Two brake linings, rings of 96 x 76 mm and 3 mm thick, are bonded to the two sides of this part, which takes their torque to a hub. The hub has 34 external teeth of module 1.25 and 20°, is 45 mm over the tips, and lets the part slide. Heights count from the mid-plane between the linings. The steel faces that clamp them stand 5 mm off on each side when new, and 3.25 mm when worn out. On one side the clamping face has a bore of 48 mm; on the other there is a free well, 58 mm across, down to 13.5 mm when new and 11.75 mm when worn out. The hub's teeth stand at full height from the well's floor to at least 6 mm beyond the mid-plane. Torque reaches 23 Nm at 3,000 rpm, and a light part spares the linings at each stop. 3,000 a year are to be made.

Low inertia and the volume suit a die casting in aluminium A380. The lining lands are faced and the teeth broached through the open bore.

The hub's teeth push with 23 / 0.02125 = 1,082 N. If only a quarter of them bear, on 10 mm of length and 2 mm of height, the pressure is 6.4 MPa. That length needs a collar, 12 mm long and 53 mm across. It is too wide for the 48 mm bore, so it all stands toward the well, where it reaches 9.5 mm from the mid-plane. A 2 mm cone at its mouth leads it onto the hub.

The rim between the linings is 4 mm thick and the web inside it 5 mm. The step of 0.5 mm on each side centres the linings' bores. With worn linings the web still clears the clamping faces by 0.75 mm.

The part in CadQuery (millimetres):

```python
"""Rotor carrier. z = 0 is the lining land on the well's side, 2 mm from the mid-plane; the well lies toward -Z."""

from math import acos, cos, degrees, pi, radians, sin, tan
import cadquery as cq

lining_d = 96
lining_bore = 76
lining_play = 0.3
carrier_t, web_t, collar_d, collar_h, collar_lead = 4, 5, 53, 12, 2
grip_d, grip_h = 51.5, 5  # the collar's end is turned true for the chuck
module = 1.25
teeth = 34
pressure_angle = 20
pitch_r = module * teeth / 2


def polar(r, angle):
    return r * cos(radians(angle)), r * sin(radians(angle))


def half_angle(r):
    """Half the angle that a tooth with involute flanks spans at radius r."""
    base_r = pitch_r * cos(radians(pressure_angle))

    def involute(r):
        roll = acos(base_r / r)
        return tan(roll) - roll

    return degrees(pi * module / 2 / (2 * pitch_r) + involute(pitch_r) - involute(r))


def toothed(root_r, tip_r):
    mid_r = (root_r + tip_r) / 2
    root_a, mid_a, tip_a = half_angle(root_r), half_angle(mid_r), half_angle(tip_r)
    pitch_a = 360 / teeth
    sketch = cq.Workplane("XY").moveTo(*polar(root_r, -root_a))
    for k in range(teeth):
        a = k * pitch_a
        sketch = (
            sketch
            .threePointArc(polar(mid_r, a - mid_a), polar(tip_r, a - tip_a))
            .threePointArc(polar(tip_r, a), polar(tip_r, a + tip_a))
            .threePointArc(polar(mid_r, a + mid_a), polar(root_r, a + root_a))
            .threePointArc(polar(root_r, a + pitch_a / 2), polar(root_r, a + pitch_a - root_a))
        )
    return sketch.close()


rotor_spline = (pitch_r - 0.6 * module, pitch_r + 1.25 * module)
bore = rotor_spline[0]

step, land, rim, collar = (web_t - carrier_t) / 2, lining_bore / 2 - lining_play, lining_d / 2, collar_d / 2
foot, top = carrier_t + step - collar_h, carrier_t + step

# The turned blank, with the lead into the bore
part = (
    cq.Workplane("XZ")
    .polyline([
        (bore + collar_lead, foot), (collar - 0.5, foot), (collar, -step), (land, -step), (land, 0), (rim, 0),
        (rim, carrier_t), (land, carrier_t), (land, top), (bore - 1, top), (bore - 1, foot + collar_lead + 1),
    ])
    .close()
    .revolve(360, (0, 0, 0), (0, 1, 0))
)
part = (
    part.edges()
    .filter(lambda e: e.geomType() == "CIRCLE" and abs(e.radius() - collar) < 0.01)
    .fillet(1.5)
)

grip = cq.Workplane("XY", origin=(0, 0, foot)).circle(collar_d / 2).circle(grip_d / 2).extrude(grip_h)
spline = toothed(*rotor_spline).extrude(collar_h, both=True)

result = part.cut(grip).cut(spline)
```
